This is the main frame of a slide-in router fan tray. Datum: amid the four fans, 28 mm above the bay's floor; x forward, z up. Sizes in mm.

1. Bay: 126.5 wide, ceiling at z 2. A floor groove, 2 wide and 3.5 deep, follows the +y wall. Upside-down entry must fail.
2. Fans: 60 square, 25 thick, centred at (±31, ±31), outlets at z -2, 64 across clipped to 58. Rubber mounts on 50 squares grip from z -1 to 0 in 4.3 holes; their heads reach z 1 and must not rub.
3. Circuit board: face at z -6, on M3 clinch standoffs with 5.4 barrels at (-74.5, 22), (-85.5, -15), (-67.5, -43).
4. Front box: butts at x 66, z -6 to 1. Its side flanges, outside at y ±59.9, have M3 threads at x 73.5, z -23 and -12.
5. Leads are tied at (-73, 41.5) and, in front, at y ±15, z -13.
6. Loads: 100 N forward through the front box.
7. Yearly: 4,000.

The mounts grip 1 mm, so the frame is 1 mm galvanised steel: a deck with folded side and front walls. Clipped openings, 59.6 mm over the flats, clear the outlets and leave 2.4 mm strips between them.

The walls are 126 mm over the outside, for 0.5 mm of play. Four tabs and two pads rise 1.5 mm, so they run on the ceiling and the rubber heads do not. The rear tongues lean in by 14° to find the mouth. One wall is 3 mm deeper: it runs in the groove, and upside down it meets the ceiling.

In front, the walls jog in by 2 mm to form ears, so button heads 1.65 mm high stay inside the 126 mm. Each of the four screws takes 25 N. A sunk bridge and pairs of holes in the front wall hold the ties.

The blank is punched, then formed in one die, because the tabs stand on the bends, where a brake cannot reach. Holes in walls and ears are pierced afterwards.

CAD program (FreeCAD, mm):

```python
"""Carrier."""

import FreeCAD as App
import Part
from FreeCAD import Vector
from math import cos, radians, sin, tan

T = 1
BEND_R = 1  # inside
BEND_OUT = BEND_R + T
FAN_SQUARE = 50
FAN_HOLE = 4.3
FAN_PITCH = 62
LEAD_LEVELS = 18, 24  # of the rear and the front fans' leads, between the flanges
FANS = [(i * FAN_PITCH / 2, j * FAN_PITCH / 2) for j in (1, -1) for i in (-1, 1)]
MOUNTS = [(x + i * FAN_SQUARE / 2, y + j * FAN_SQUARE / 2) for x, y in FANS for j in (1, -1) for i in (-1, 1)]
DECK_Z = 37  # the leads' levels and the cover screws' heights count from 37 below the deck's top, which is z = 0 here
REAR_X, FRONT_X, HALF_W, WALL_H = -96, 66, 63, 28
KEY_H = 3  # the far wall is deeper by this key, so the tray cannot enter upside down
DECK_EDGE = HALF_W - BEND_OUT  # where the side bends begin
DECK_END = FRONT_X - BEND_OUT  # where the front bend begins
TAPER_X, TAPER, TONGUE_ANGLE = -85.5, 2.5, 14
TONGUE_X = TAPER_X - 1.5
OPENING_D, OPENING_FLATS, NOTCH_W = 64, 59.6, 29.5
GUIDE_H = 1.5  # tabs and pads stand above the mounts' heads and run on the bay's ceiling
TAB_W, TAB_REACH, TAB_R = 15, 5, 2
TAB_RAMP, TAB_RAMP_R = 30, 3  # both ends of a tab slope down to the deck, and ride over the bay's lip
PAD_X, PAD_L, PAD_W, SLOT_W = -75.5, 12, 10, 2
PAD_Y = DECK_EDGE - PAD_W / 2
TIE_AT, BRIDGE_L, BRIDGE_W, BRIDGE_H = (-73, 41.5), 11, 3, 2.5
RAMP_FOOT = 0.7  # flat at each end of a pad or bridge
STANDOFFS = [(-74.5, 22), (-85.5, -15), (-67.5, -43)]
FRONT_HALF_W, JOG_X, EAR_X, EAR_Y = 58, (66.5, 68.5), 79, 61  # front wall, and ears set in by more than a screw's head
COVER_SCREW_X, COVER_SCREW_ZS, M3_CLEAR = 73.5, (14, 25), 3.4  # two screws a side
STANDOFF_D = 5.4
LEAD_TIE_YS, TIE_HOLE_PITCH = (-15, 15), 7
TIE_HOLES = [(y, LEAD_LEVELS[1] + k * TIE_HOLE_PITCH / 2) for y in LEAD_TIE_YS for k in (-1, 1)]


def prism(points, direction):
    """Polygon, extruded."""
    points = [Vector(*point) for point in points]
    return Part.Face(Part.makePolygon(points + points[:1])).extrude(direction)


def bent(direction, *corners):
    """Bent sheet, extruded from the corners of its middle line."""
    normal = Vector(direction).normalize()
    radius = BEND_R + T / 2
    points = [Vector(*corner) for corner in corners]
    ways = [(b - a).normalize() for a, b in zip(points, points[1:])]
    stations = [(points[0], ways[0])]  # ends of the straight runs, and middles of the bends
    for p, u, v in zip(points[1:-1], ways, ways[1:]):
        half_angle = u.getAngle(v) / 2
        setback = radius * tan(half_angle)
        middle = p + (v - u).normalize() * (radius / cos(half_angle) - radius)
        stations += [(p - u * setback, u), (middle, (u + v).normalize()), (p + v * setback, v)]
    stations.append((points[-1], ways[-1]))
    left = [p + normal.cross(w) * (T / 2) for p, w in stations]
    right = [p - normal.cross(w) * (T / 2) for p, w in stations]
    curves = [Part.LineSegment(left[0], right[0]), Part.LineSegment(left[-1], right[-1])]
    for side in (left, right):
        curves += [Part.LineSegment(a, b) for a, b in zip(side[::3], side[1::3])]
        curves += [Part.Arc(a, b, c) for a, b, c in zip(side[1::3], side[2::3], side[3::3])]
    edges = Part.sortEdges([curve.toShape() for curve in curves])[0]
    return Part.Face(Part.Wire(edges)).extrude(direction)


def strap(length, width, height):
    """Strap with 45 degree ramps, pushed out of a sheet whose top is z = 0."""
    foot = length / 2 - RAMP_FOOT
    half = [(length / 2, -T / 2), (foot, -T / 2), (foot - abs(height), height - T / 2)]
    corners = half + [(-x, z) for x, z in reversed(half)]
    return bent(Vector(0, width, 0), *[(x, -width / 2, z) for x, z in corners])


def wall_line():
    """Middle line of a side wall, seen from above: lead-in tongue, wall, jog and ear."""
    y, ear_y, tongue = HALF_W - T / 2, EAR_Y - T / 2, TONGUE_X - REAR_X
    tip = (TONGUE_X - tongue * cos(radians(TONGUE_ANGLE)), y - tongue * sin(radians(TONGUE_ANGLE)))
    return [tip, (TONGUE_X, y), (JOG_X[0], y), (JOG_X[1], ear_y), (EAR_X, ear_y)]


def tab_land(grow):
    """The solid under a guide tab's inner face (grow 0) or its outer face (grow T)."""
    slope, sunk = radians(TAB_RAMP), T - grow
    top = TAB_W / 2 - GUIDE_H / tan(slope) - sunk * tan(slope / 2)
    half = [(top, GUIDE_H - sunk), (top + TAB_REACH / tan(slope), GUIDE_H - sunk - TAB_REACH)]
    outline = [(-x, z) for x, z in half] + half[::-1]
    y, top_z, bottom_z = HALF_W - sunk, half[0][1], half[1][1]
    depth = 2 * (TAB_REACH - sunk)
    land = prism([(x, y, z) for x, z in outline], Vector(0, -depth, 0))
    ridges = [
        e for e in land.Edges
        if abs(e.CenterOfMass.z - top_z) < 0.001 and abs(e.CenterOfMass.y - (y - depth / 2)) < 0.001
        and abs(abs(e.CenterOfMass.x) - top) < 0.001
    ]
    land = land.makeFillet(TAB_RAMP_R + grow, ridges)
    rim = [
        e for e in land.Edges
        if abs(e.CenterOfMass.y - y) < 0.001 and e.CenterOfMass.z > bottom_z + 0.001
    ]
    return land.makeFillet(BEND_R + grow, rim)


mid, wall_y = -T / 2, HALF_W - T / 2

# Guide tab, folded in from the wall
tab = Part.makeBox(
    TAB_W, 2 * TAB_REACH, 2 * BEND_OUT, Vector(-TAB_W / 2, HALF_W - TAB_REACH, -BEND_OUT)
)
tab = tab.makeFillet(TAB_R, [e for e in tab.Edges if abs(e.CenterOfMass.z) < 0.001
                             and abs(abs(e.CenterOfMass.x) - TAB_W / 2) < 0.001
                             and abs(abs(e.CenterOfMass.y - HALF_W) - TAB_REACH) < 0.001])
tab = tab.common(tab_land(T)).cut(tab_land(0))

opening = Part.makeCylinder(OPENING_D / 2, BEND_OUT, Vector(0, 0, -BEND_OUT))
opening = opening.common(
    Part.makeBox(
        OPENING_FLATS, OPENING_FLATS, BEND_OUT, Vector(-OPENING_FLATS / 2, -OPENING_FLATS / 2, -BEND_OUT)
    )
)
opening = opening.fuse(
    Part.makeBox(NOTCH_W, FAN_PITCH / 2 + BEND_OUT, BEND_OUT, Vector(-NOTCH_W / 2, 0, -BEND_OUT))
)

# Half of the deck, with its tapered rear end, side wall and front wall
carrier = bent(
    Vector(FRONT_X - TAPER_X, 0, 0),
    (TAPER_X, 0, mid), (TAPER_X, wall_y, mid), (TAPER_X, wall_y, -BEND_OUT - T),
)
carrier = carrier.cut(  # relief for the front bend
    Part.makeBox(2 * BEND_OUT, 2 * DECK_EDGE - T, T, Vector(DECK_END, -DECK_EDGE + T / 2, -T))
)
carrier = carrier.fuse(
    prism(
        [(REAR_X, 0, 0), (TAPER_X, 0, 0), (TAPER_X, DECK_EDGE, 0), (REAR_X, DECK_EDGE - TAPER, 0)],
        Vector(0, 0, -T),
    )
)
carrier = carrier.fuse(
    bent(Vector(0, 0, WALL_H - BEND_OUT), *[(x, y, -WALL_H) for x, y in wall_line()])
)
carrier = carrier.fuse(
    bent(
        Vector(0, FRONT_HALF_W, 0),
        (DECK_END - T, 0, mid), (FRONT_X + mid, 0, mid), (FRONT_X + mid, 0, -WALL_H),
    )
)

# Air openings with their tabs
for x, y in FANS[:2]:
    carrier = carrier.cut(opening.translated(Vector(x, y, 0)))
for x, _ in FANS[:2]:
    carrier = carrier.fuse(tab.translated(Vector(x, 0, 0)))

# Guide pad between two slots
carrier = carrier.cut(
    Part.makeBox(
        PAD_L, PAD_W + 2 * SLOT_W, BEND_OUT,
        Vector(PAD_X - PAD_L / 2, PAD_Y - PAD_W / 2 - SLOT_W, -BEND_OUT),
    )
).fuse(strap(PAD_L, PAD_W, GUIDE_H).translated(Vector(PAD_X, PAD_Y, 0)))

carrier = carrier.fuse(carrier.mirror(Vector(0, 0, 0), Vector(0, 1, 0)))
carrier = carrier.fuse(  # key
    prism(
        [
            (TAPER_X, HALF_W, -WALL_H),
            (TAPER_X + KEY_H, HALF_W, -WALL_H - KEY_H),
            (DECK_END - KEY_H, HALF_W, -WALL_H - KEY_H),
            (DECK_END, HALF_W, -WALL_H),
        ],
        Vector(0, -T, 0),
    )
)

# Holes for the cover's screws and the front ties
for z in COVER_SCREW_ZS:
    carrier = carrier.cut(
        Part.makeCylinder(
            M3_CLEAR / 2, 2 * HALF_W, Vector(COVER_SCREW_X, -HALF_W, z - DECK_Z), Vector(0, 1, 0)
        )
    )
for y, z in TIE_HOLES:
    carrier = carrier.cut(
        Part.makeCylinder(FAN_HOLE / 2, T, Vector(FRONT_X - T, y, z - DECK_Z), Vector(1, 0, 0))
    )

# Holes for mounts and standoffs, and the tie bridge
for x, y in MOUNTS:
    carrier = carrier.cut(Part.makeCylinder(FAN_HOLE / 2, T, Vector(x, y, -T)))
for x, y in STANDOFFS:
    carrier = carrier.cut(Part.makeCylinder(STANDOFF_D / 2, T, Vector(x, y, -T)))
carrier = carrier.cut(
    Part.makeBox(
        BRIDGE_L, BRIDGE_W, T, Vector(TIE_AT[0] - BRIDGE_L / 2, TIE_AT[1] - BRIDGE_W / 2, -T)
    )
).fuse(strap(BRIDGE_L, BRIDGE_W, -BRIDGE_H).translated(Vector(*TIE_AT, 0)))

result = carrier.removeSplitter()
Part.show(result)
```
